Two brackets hold the upper luggage shelf of a guide robot; this is the right-hand one. Datum: the shelf's outer, lower edge where it meets the tower's flat back. x runs inward, y away from the tower, z up.

The tower offers two M6 threads at x 18, z −10 and −40, behind a 2 mm panel. The shelf lies on z 0 and reaches from y 3 to y 405. It has M4 screws from above at x 16, y 35, 110 and 190, and its upstand stiffens it along the side.

Your arm's share is 50 N of luggage at mid-shelf plus 150 N from a person leaning at y 392. A bag up to 250 mm high goes in below, so keep above z −58 at the tower. Travellers see it and brush against it. 60 a year.

The arm is a cantilever, so it is deep at the tower and thin at the tip: 53 mm tapering to 7 mm over 308 mm. Folded from one piece of 4 mm S235 and powder-coated, it needs no welding. Square cut edges and free corners can scratch travellers who brush against it, and the coating won't blunt them. So the free corners of tip, foot and flange are rounded to 3 mm, and the edges all round the outline to 0.5 mm on both faces. The edges are brushed round on the flat blank, before it is folded.

Three faces do the work. An upright web stands flush with the shelf's side. A foot 32 mm wide bolts to the tower through two 6.6 mm holes. A flange 28 mm wide lies under the shelf and is thick enough to take M4 threads directly.

Slots 4 mm wide part the flange's bend from the web. At the one near the tower the web is 41 mm deep and carries 64 N m, which gives about 57 MPa. Further out the shelf's upstand shares the bending, so the arm can end well before the loading edge. The foot's bend is stressed more than the web and has to be proved under load.

The model, in CadQuery:

```python
"""Right shelf arm."""

import cadquery as cq

CLEAR = {3: 3.4, 4: 4.5, 5: 5.5, 6: 6.6, 8: 9}


def pair(x, y):
    return [(x, y), (-x, y)]


TOWER_BACK = -185
UPRIGHT_X = 200
SHELF_Z = 803
SHELF_W = 436
ARM_ROOT, ARM_TIP, ARM_END, ARM_T = 53, 6, 123, 4
ARM_CORNER, ARM_EDGE = 3, 0.5  # radii, for travellers brush against the arm
ARM_BOLTS, SHELF_HOLES = (763, 793), [p for y in (-150, -75, 5) for p in pair(202, y)]


def fold(plane, width, lip, length):
    """A folded sheet with its outer corner at the plane's origin. The inside radius is one thickness."""
    t = ARM_T
    return (
        cq.Workplane(plane)
        .moveTo(width, 0)
        .lineTo(2 * t, 0)
        .tangentArcPoint((0, 2 * t), relative=False)
        .lineTo(0, lip)
        .lineTo(t, lip)
        .lineTo(t, 2 * t)
        .tangentArcPoint((2 * t, t), relative=False)
        .lineTo(width, t)
        .close()
        .extrude(length)
    )


def make_right_shelf_arm():
    """The origin is its outer, upper corner at the tower."""
    x, end, bend = SHELF_W / 2, ARM_END - TOWER_BACK, 2 * ARM_T + 1
    first, last = SHELF_HOLES[0][1] - 12 - TOWER_BACK, SHELF_HOLES[-1][1] + 12 - TOWER_BACK  # the flange under the shelf
    flange_w, foot_w = 28, 32

    web = (
        cq.Workplane("YZ")
        .polyline([(bend, -ARM_ROOT), (bend + 3, -ARM_ROOT), (end, -ARM_TIP - 1), (end, 0), (last + ARM_T, 0), (last + ARM_T, -bend - 1),
                   (first - ARM_T, -bend - 1), (first - ARM_T, 0), (bend, 0)])
        .close()
        .extrude(ARM_T)
    )
    flange = fold(cq.Plane(origin=(0, first, 0), xDir=(1, 0, 0), normal=(0, 1, 0)), flange_w, bend + 1, last - first)
    foot = fold(cq.Plane(origin=(0, 0, -ARM_ROOT), xDir=(1, 0, 0), normal=(0, 0, 1)), foot_w, bend, ARM_ROOT)

    bolt_holes = (
        cq.Workplane("XZ")
        .pushPoints([(x - UPRIGHT_X, z - SHELF_Z) for z in ARM_BOLTS])
        .circle(CLEAR[6] / 2)
        .extrude(-ARM_T)
    )
    shelf_holes = (
        cq.Workplane("XY")
        .pushPoints([(x - u, v - TOWER_BACK) for u, v in SHELF_HOLES if u > 0])
        .circle(4 / 2)
        .extrude(-ARM_T)
    )
    arm = web.union(flange).union(foot).cut(bolt_holes).cut(shelf_holes)

    # Corners of tip, foot and flange
    corners = [
        *arm.edges("|X and >Y").vals(),
        *arm.edges("|Y and >X").vals(),
        *arm.edges("|Z").filter(lambda e: abs(e.Center().x - flange_w) < 0.01).vals(),
    ]
    arm = arm.newObject(corners).fillet(ARM_CORNER)

    # The rims of the web's two faces, without the bend lines; the rounding runs on along foot and flange
    return (
        arm.faces("|X")
        .filter(lambda f: f.Center().x < ARM_T + 1)
        .edges()
        .filter(lambda e: 2 * ARM_T not in (round(e.Center().y, 3), round(-e.Center().z, 3)))
        .fillet(ARM_EDGE)
    )


result = make_right_shelf_arm()
```
